- Closes one side of a robot's ball-shaped shoulder, 51 mm across. Four a robot, 40,000 a year; one shape for front and back, left and right.
- Datum: ball centre; y along the lift axis toward the cap, x away from the body; mm.
- Carrying arm: inner face y 14.5, 2.5 thick, with a round end of radius 7 about the axis. At x -8 it has two notches 6.3 wide, with their floors at z ±6.
- Its strap, 14 wide, comes in from x below -15.5.
- Turning beside the cap: the upper arm's band, edge at y 14.2 at most, and a servo face at y 11.5.
- A screw head on the axis reaches y 20.6.
- In front, a servo horn of radius 7 lies against the arm's inner face. At the back, a ridge on the arm's outer face, z ±2.6, reaches y 18.1, and the arm's lead, 1.5 thick, crosses between arm and servo at y 13.2, 0.3 mm from a hook.
- A child may pull it off with 90 N; a workshop must be able to remove it.

A screw would show in the middle of the ball, so the cap snaps on. It is PC-ABS, injection moulded, a 1.6 mm wall of the 25.5 mm ball. That leaves 3.3 mm over the screw head.

Two hooks pass through the arm's notches and catch its inner face. Their catches are square, so a pull can't cam them open. But both stand at x -8, so a pull at the cap's middle also tips it about its edge at the strap, x -15. Alone they would take 90 x 15 / 7 = 193 N, or 96 N each, on a neck of about 1.15 x 5.8 mm, 1 mm off centre: about 90 MPa, where PC-ABS yields at about 55. The necks would yield at a pull of about 55 N, not 90.

So the cap's far side is held too. A rib beyond the arm's round end, 1.5 x 6 mm in section, has a tongue 1.2 thick that goes under a lip of the arm before the hooks are pressed home. The tongue takes 45 N and each hook 22.5 N: about 21 MPa in a hook's neck and, 1.6 mm off centre, about 37 MPa in the rib, to be proved by a pull test. Like the hooks' catches, the tongue needs a lifter in the mould.

The lip is asked of the arm's designer, at the front and at the back: 6 wide, 1.6 long and 1.2 thick, flush with the arm's outer face, with its underside at y 15.8. At the back, the groove for the arm's lead may run out through the lip's middle, up to 2.2 wide; the rest then sees about 45 MPa, which the arm's glass-filled nylon bears. Without the lip the tongue holds nothing, and the cap misses the 90 N.

With the tongue under the lip, the cap must tip until its hooks are 4.5 mm up and clear of the arm. Its far rim then dips by over 3 mm, and the band is only 0.5 mm away. So the upper arm's outer cover, which carries the band on that side, goes on after the cap and comes off before it. The hooks are 5.8 wide because they tip into the notches: on the way in they need about 6.15 of the 6.3 mm, where hooks 6 wide would need about 6.35 and jam.

A thin, blunt blade through the joint's gap lifts the hooks; a sharp one could cut the arm's lead at the back.

The hooks end at y 12.5, 1 mm short of the servo. The rim lies at y 14.7, which leaves at least 0.5 mm to the turning band. The tongue ends at y 14.5, outside the horn's radius and 0.5 mm above the lead.

The notches and the rib hold the cap along the arm. A cut-out lets the strap in. The cap is symmetrical about the strap, so one mould serves all four places.

The model, in FreeCAD:

```python
"""Ball cap. Drawn as the back cap."""

import math
import FreeCAD as App
import Part
from FreeCAD import Vector

RIB = 1.5
PLATE = 2.5
SEAM, PLAY, DRAFT = 0.3, 0.1, 0.6
HOOK, BARB, HOOK_HEAD = 1.2, 0.7, 2  # snap arms: thickness, catch, lead-in
HOOK_W = 5.8  # the hooks tip into notches 6.3 wide
SERVO_FRONT = 3
SERVO_BACK = 26
FORK = (SERVO_FRONT + SERVO_BACK) / 2  # half the gap of a fork that straddles a servo
BALL_R = 25.5
STRAP_HALF = 7
STRAP_END = 15.5
FAR = 400


def span(middle, half):
    return (middle - half, middle + half)


def block(x, y, z):
    return Part.makeBox(x[1] - x[0], y[1] - y[0], z[1] - z[0], Vector(x[0], y[0], z[0]))


def rib(x, y, z, way, draft=DRAFT):
    """A drafted rib or pocket that grows along way ("+y" or "-y"), with the given sizes at its tip."""
    more = (y[1] - y[0]) * math.tan(math.radians(draft))
    low, high = (more, 0) if way == "+y" else (0, more)
    return Part.makeWedge(
        x[0] - low, y[0], z[0] - low, z[0] - high, x[0] - high,
        x[1] + low, y[1], z[1] + low, z[1] + high, x[1] + high,
    )


def hook(x, y, grip, length, notch):
    """A snap arm that stands along -y and catches, at y, an edge that lies at z = grip; notch is the thickness that it takes."""
    arm = rib(span(x, HOOK_W / 2), (y - HOOK_HEAD, y + length), (grip - BARB, grip + HOOK), "-y")
    start = x - HOOK_W
    lead = [
        Vector(start, y, grip - 2 * BARB),
        Vector(start, y - HOOK_HEAD - 1, grip + BARB),
        Vector(start, y - HOOK_HEAD - 1, grip - 2 * BARB),
    ]
    ramp = Part.Face(Part.makePolygon(lead + lead[:1])).extrude(Vector(2 * HOOK_W, 0, 0))
    # the room behind the catch
    catch = block(span(x, HOOK_W), (y, y + notch + PLAY), (0, grip + PLAY / 2))
    return arm.cut(ramp).cut(catch)


def ball(r):
    """A ball with its axis along y and its seam towards +z."""
    solid = Part.makeSphere(r)
    solid.Placement = App.Placement(Vector(0, 0, 0), App.Rotation(Vector(0, 0, 1), Vector(1, 0, 0), Vector(0, 1, 0)))
    return solid


CAP_HOOK_X, CAP_GRIP = -8, STRAP_HALF - 1  # a cap's hooks lie in two notches of the fork's arm, which hold it along the arm
CAP_RIM, CAP_R = FORK + 0.2, 20.4
LIP = (1.6, 1.2)  # the lip at the arm's round end: length and thickness


def cap_notch():
    return rib((-30, -STRAP_END + SEAM), (FORK - 1, 30), span(0, STRAP_HALF + 2 * PLAY), "+y")


def cap_tongue():
    """The rib beyond the arm's round end, with the tongue that lies under the arm's lip."""
    inner, top = STRAP_HALF + LIP[0] + PLAY, FORK + PLATE - LIP[1] - PLAY
    tongue = rib((STRAP_HALF + 2 * PLAY, inner + RIB), (FORK, 30), span(0, 3), "-y")
    return tongue.cut(block((0, inner), (top, FAR), (-FAR, FAR)))


cap = ball(BALL_R).common(Part.makeCylinder(CAP_R, 30 - CAP_RIM, Vector(0, CAP_RIM, 0), Vector(0, 1, 0)))
cap = cap.cut(ball(BALL_R - 1.6))

# Bosses and ribs, ended inside the wall.
arm = hook(CAP_HOOK_X, FORK, CAP_GRIP + PLAY / 2, 14, PLATE)
features = [cap_tongue(), arm, arm.mirror(Vector(0, 0, 0), Vector(0, 0, 1))]
skin = ball(BALL_R - 0.8)
clipped = [solid for feature in features for solid in feature.common(skin).Solids]

cap = cap.multiFuse(clipped).removeSplitter()
cap = cap.cut(cap_notch()).removeSplitter()

result = cap
Part.show(result)
```
